Three brackets carry a row of spray guns inside a painting machine; design one that fits all three places.

The guns sit on a flat bar, 40 mm wide, whose centre line runs 55 mm in front of an upright sheet-metal back. The bar lies on top of the bracket and is held by one vertical M6 screw. It must be adjustable by 5 mm each way along its length. In the back, two M6 threads stand 32 mm apart, level with each other and 45 mm below the bar's underside.

Weight per bracket is about 25 N. Count on 100 N when somebody pulls at a hose. Paint mist and rinsing water reach it daily. With three per machine, we need 60 a year.

A plain angle does this job: one leg under the bar, the other down the back. I laser cut it from 3.04 mm 5052-H32, which folds without cracking and stands the wet, and fold it once. Tumbling takes off the sharp edges.

The upper leg reaches 78 mm from the back. The bar covers 35 to 75 mm, so it is supported over its full width. A slot of 18 × 6.6 mm, lying along the bar, lets the M6 screw shift 6 mm each way.

The lower leg is 62 mm high, with two 7 mm holes 32 mm apart and 45 mm below the bar's seat.

The lower leg is weakest across its two holes, where 46 mm of width leaves a section modulus of 46 × 3.04² / 6 = 71 mm³. Weight and pull together, 125 N at 55 mm, give 6.9 N m, or 97 MPa, about half the alloy's yield of about 190 MPa.

The part in CadQuery (millimetres):

```python
"""Rail bracket, drawn upside down: the bar's seat is the face at z = 0, the lower leg points to +z, and the upright back is at y = 0."""

import cadquery as cq

CLEAR = {3: 3.4, 4: 4.5, 5: 5.5, 6: 6.6, 8: 9, 10: 11, 12: 13.5}  # clearance holes, ISO 273
BRACKET_T = 3.04
BACK_X = 400
RAIL_X = 345
BRACKET_W, BRACKET_H, BRACKET_L, BRACKET_PITCH, BRACKET_DROP = 60, 62, 78, 32, 45

bracket = (
    cq.Workplane("YZ")
    .moveTo(BRACKET_L, 0)
    .lineTo(2 * BRACKET_T, 0)
    .tangentArcPoint((-2 * BRACKET_T, 2 * BRACKET_T))
    .lineTo(0, BRACKET_H)
    .lineTo(BRACKET_T, BRACKET_H)
    .lineTo(BRACKET_T, 2 * BRACKET_T)
    .tangentArcPoint((BRACKET_T, -BRACKET_T))
    .lineTo(BRACKET_L, BRACKET_T)
    .close()
    .extrude(BRACKET_W / 2, both=True)
)
bracket = (
    bracket.copyWorkplane(cq.Workplane("XY", origin=(0, BACK_X - RAIL_X, 0)))
    .slot2D(18, CLEAR[6])
    .cutBlind(BRACKET_T)
)
bracket = (
    bracket.copyWorkplane(cq.Workplane("XZ", origin=(0, 0, BRACKET_DROP)))
    .rarray(BRACKET_PITCH, 1, 2, 1)
    .circle((CLEAR[6] + 0.4) / 2)
    .cutBlind(-BRACKET_T)
)

result = bracket
```
